- Carries a 4 mm cutter in an ER11 collet and is changed automatically in an ISO20 spindle at 24,000 rpm.
- Datum: the gauge line, flush with the spindle's nose.
- Spindle socket: 22.225 mm at the gauge line, taper 7:24, 31.6 mm deep, then a 13 mm bore. Only the taper may seat.
- Pull stud: M8 thread 12 mm long; its 11 mm collar seats 33 mm behind the gauge line. It pulls with 900 to 1,300 N.
- Collet: 18 mm long, 8° a side, front face 22 mm ahead of the gauge line. Its seat opens at 11 mm diameter, 15.7 mm ahead.
- Collet nut: M14 x 0.75, reaching back to 6 mm ahead, and 1.8 mm further as the collet closes.
- A rack pot, made to suit, carries the holder by a flange.
- Cutting load 200 N sideways at the collet's front; torque 0.88 N m.
- Runout at the taper at most 0.003 mm. Coolant mist and chips.
- 1,500 a year.

Coolant reaches this part and its taper is seated again and again, so it needs a steel that resists both rust and wear. Stainless 420 can be hardened. The holder is turned, hardened and then ground on the taper and the collet seat, since runout comes from those two.

The flange's back stands 1 mm ahead of the gauge line. It can never touch the spindle's nose, so the taper always seats first. The flange is 26 mm across and 2.5 mm thick. Its front lies 2.5 mm behind the collet nut, more than the 1.8 mm the nut still needs. Two flats, 23 mm apart, hold the holder while the nut is tightened.

The weakest place is the thread relief ahead of the flange, 12.95 mm outside and about 7.6 mm inside. There 200 N on an 18.5 mm lever gives 3,700 / 188 = 20 MPa.

At the small end, M8 leaves a 2.3 mm wall, and the 12.6 mm end face seats the stud's whole collar.

The part in CadQuery (millimetres):

```python
"""Tool holder. Its origin is the gauge line."""

from math import radians, tan
import cadquery as cq

M8 = (8, 1.25)
ER_THREAD = (14, 0.75)
GAUGE_D, TAPER, TAPER_L = 22.225, 7 / 24, 33  # ISO20 taper
FLANGE_D, FLANGE_FRONT, FLANGE_BACK = 26, -3.5, -1
FLANGE_FLATS = 23  # take a spanner against the collet nut's torque
NUT_Z = -22
ER_D = 11
ER_CONE = 2.5
ER_TAPER, ER_BORE, ER_DEPTH = 2 * tan(radians(8)), 7.5, 19
MOUTH_Z = NUT_Z + ER_CONE + 3.8
ER_THREAD_END = FLANGE_FRONT - 2
STUD_THREAD_L = 12


def turned(*rows):
    """Revolves rows of (diameter, z) or (diameter, from, to)."""
    points = [(d / 2, z) for d, *places in rows for z in places]
    points = [(0, points[0][1]), *points, (0, points[-1][1])]
    return cq.Workplane("XZ").polyline(points).close().revolve(360, (0, 0, 0), (0, 1, 0))


def core(thread):
    """Tap drill."""
    return round((thread[0] - thread[1]) * 20) / 20


def root(thread):
    """Diameter of the relief behind an outside thread."""
    return thread[0] - 1.4 * thread[1]


small, relief = GAUGE_D - TAPER * TAPER_L, ER_THREAD_END
body = turned(
    (ER_THREAD[0], MOUTH_Z, relief),
    (root(ER_THREAD), relief, FLANGE_FRONT),
    (FLANGE_D, FLANGE_FRONT, FLANGE_BACK),
    (GAUGE_D, FLANGE_BACK, 0),
    (small, TAPER_L),
)
body = body.faces("<Z").edges().chamfer(0.5)
body = body.edges(cq.selectors.RadiusNthSelector(-1)).chamfer(0.5)  # both flange rims

bore = turned(
    (ER_D, MOUTH_Z),
    (ER_BORE, MOUTH_Z + (ER_D - ER_BORE) / ER_TAPER, MOUTH_Z + ER_DEPTH),
)
body = body.cut(bore)

# stud thread, with its tap drill running into the collet bore
body = body.faces(">Z").workplane(origin=(0, 0, TAPER_L)).cboreHole(core(M8), M8[0], STUD_THREAD_L + 2, TAPER_L)

flats = (
    cq.Workplane("XY", origin=(0, 0, FLANGE_FRONT))
    .pushPoints([(FLANGE_FLATS, 0), (-FLANGE_FLATS, 0)])
    .rect(FLANGE_FLATS, 2 * FLANGE_FLATS)
    .extrude(FLANGE_BACK - FLANGE_FRONT)
)

result = body.cut(flats)
```
